- Carries the type and serial number of a laboratory camera.
- Sits on the top side of the housing: powder-coated aluminium, flat over a field 50 mm long and 11 mm high, between a projecting rim and a rounded edge.
- Applied by hand as the last step of assembly.
- Wiped often with 70% ethanol; handled whenever the camera is moved; -10 to 50 °C.
- 5,000 a year.

Paper would soften under ethanol, and engraving would cut through the powder coat. A self-adhesive polyester film, 0.1 mm thick, stands the wiping and offers a cloth hardly any edge to catch.

It measures 30 x 6.5 mm. That leaves 10 mm free at each end of the flat field and 4.5 mm of spare height, so the whole label can lie on flat metal. The corners are rounded to 0.5 mm, because a sharp corner is where a film starts to lift. The outline is a plain rectangle for a steel-rule die.

The part in CadQuery (millimetres):

```python
"""Label."""

import cadquery as cq

LABEL = (30, 6.5, 0.1)
LABEL_R = 0.5

result = (
    cq.Workplane("XY")
    .box(*LABEL, centered=(True, True, False))
    .edges("|Z")
    .fillet(LABEL_R)
)
```
